Outer cover over the gears on each side of a pool robot, behind the wheels; 60,000 a year.
- Datum: x outward from the robot's middle, y rearward, z up from the floor.
- It lies in a recess of the side shell: floor at x 154.5, rim to x 158, 340.8 long and 145.8 high, with round ends.
- The recess floor is open to the gears up to 50 mm from the line between the two wheel axles, and by a 22 mm hole round the brush shaft. Elsewhere it is shut. Behind it the shell's inside reaches down to z 9.
- Five 3.5 mm screws at (y, z) = (0, 144), (±150, 118), (±70, 22).
- Wheel hubs, 32.7 mm, turn through it at y ±98, z 80.
- A brush gear's 19.4 mm shaft turns through it 106.8 ahead of the middle, at z 24.7.
- An idler gear at y 0, z 80 runs on a hollow stub of 15.4 mm bore. Gear and stub end just inside x 154.5. The gear must stay on, and a knock must not break the stub.
- Sand should be kept out, and what gets in must leave.
- Sun and chlorinated water.

Left and right differ only in where the brush shaft passes. I put that hole at both ends, so the plate is symmetric and one mould serves both sides. The spare hole at the rear is there to let sand out, but as yet it hardly does: the recess floor behind it shuts all but a sliver 4 mm high, whose lower edge is at z 30. Sand would lie about 20 mm deep in the side shell, round the brush shaft. So I have asked the side shell's designer for a 22 mm hole at (y, z) = (106.8, 24.7), left and right, like the one at the front. It must be in before the parts are made. With it the way out starts at z 14.6, and only the lowest 5.6 mm of sand can stay, below the shaft.

It is a flat ASA plate, 2.5 mm thick, with 0.3 mm of play in its recess. The wheel hubs run in 34.6 mm holes. About 1 mm all round is close enough to keep coarse grit out and wide enough not to rub. The brush shaft has 0.4 mm all round.

In the middle a hollow spigot reaches 3.7 mm into the idler's stub with 0.3 to 0.4 mm of play, and catches the stub if a knock bends it that far. The plate round the spigot keeps the gear on.

One end has a flat 0.8 mm deep for the gate. What is left of the gate then stays clear of the recess, and a tyre hides it.

CAD program (CadQuery, mm):

```python
"""Side cover."""

from math import cos, radians, sin, tan
import cadquery as cq


def polar(centre, radius, angle):
    return centre[0] + radius * cos(radians(angle)), centre[1] + radius * sin(radians(angle))


def lean(height, draft=1.0):
    return abs(height) * tan(radians(draft))


def both(*points):
    """Each point, and its mirror image across the middle plane."""
    return [(s * x, *rest) for x, *rest in points for s in (1, -1)]


WALL = 2.5
CLEAR = {2.9: 3.3, 3.5: 4.0, 4.2: 4.8}
TYRE_R = 80
AXLE_Y = 98
AXLE_Z = TYRE_R
HUB_R = 14
HULL_Y = 99
HULL_Z = 82
SHOULDER = [(76, 87), (75, 78)]  # lower and upper radius, at the inner and the outer end
LEDGE_X, LIP = 152, 3.6
COVER_X = LEDGE_X + WALL
GATE_FLAT = 0.8
COVER_SCREWS = [(0, 144), *both((150, 118), (70, 22))]  # y, z; all but the first lie behind the wheels
MODULE = 2
PINION_TEETH = 12
WHEEL_TEETH = 44
IDLER_STUB_R = 10
IDLER_AT = (0, AXLE_Z)
BRUSH_REACH = MODULE * (PINION_TEETH + WHEEL_TEETH) / 2
AXLES = {"front": (-AXLE_Y, AXLE_Z), "rear": (AXLE_Y, AXLE_Z)}
BRUSH_ANGLES = {"nose": 207, "floor": 261}  # the second scrubs the floor just ahead of the intake
BRUSHES = {name: polar(AXLES["front"], BRUSH_REACH, angle) for name, angle in BRUSH_ANGLES.items()}
PLUG_R = 9.5


def cross_post(d, x0, x1, at, draft=0.75):
    """A boss or a cored hole along x, through (y, z): d across at x0, with draft toward x1."""
    cone = cq.Solid.makeCone(
        d / 2, d / 2 - lean(x1 - x0, draft), abs(x1 - x0), cq.Vector(x0, *at), cq.Vector(x1 - x0, 0, 0)
    )
    return cq.Workplane(obj=cone)


def cover_plate(grow, x0, x1):
    lower, upper = SHOULDER[1]
    y = HULL_Y + lower - upper
    low, high = lower + grow - LIP, upper + grow - LIP
    return (
        cq.Workplane("YZ", origin=(x0, 0, 0))
        .moveTo(-y - high, HULL_Z)
        .threePointArc(polar((-y, HULL_Z), high, 135), (-y, HULL_Z + high))
        .lineTo(y, HULL_Z + high)
        .threePointArc(polar((y, HULL_Z), high, 45), (y + high, HULL_Z))
        .threePointArc(polar((HULL_Y, HULL_Z), low, -45), (HULL_Y, HULL_Z - low))
        .lineTo(-HULL_Y, HULL_Z - low)
        .threePointArc(polar((-HULL_Y, HULL_Z), low, -135), (-y - high, HULL_Z))
        .close()
        .extrude(x1 - x0)
    )


part = cover_plate(-0.3, COVER_X, COVER_X + WALL)
end = part.val().BoundingBox().ymax  # behind a tyre, a flat keeps the gate's vestige off the side shell
part = part.cut(
    cq.Workplane("XY", origin=(COVER_X, end - GATE_FLAT, 0))
    .box(10, GATE_FLAT + 1, 2 * HULL_Z, centered=(True, False, False))
)

holes = (
    cq.Workplane("YZ", origin=(COVER_X, 0, 0))
    .pushPoints(list(AXLES.values()))
    .circle(HUB_R + 3.3)
    .pushPoints(both(BRUSHES["floor"]))  # the floor brush's gear passes the front hole, and sand leaves by the rear one, once the side shell has its 22 mm hole there
    .circle(PLUG_R + 0.6)
    .pushPoints(COVER_SCREWS)
    .circle(CLEAR[3.5] / 2)
    .extrude(WALL)
)
part = part.cut(holes)

part = part.union(cross_post(2 * IDLER_STUB_R - 5.2, COVER_X + 1, COVER_X - 4, IDLER_AT, 2))  # spigot in the idler's stub
part = part.cut(cross_post(2 * IDLER_STUB_R - 9, COVER_X - 4, COVER_X, IDLER_AT, 2))

result = part
```
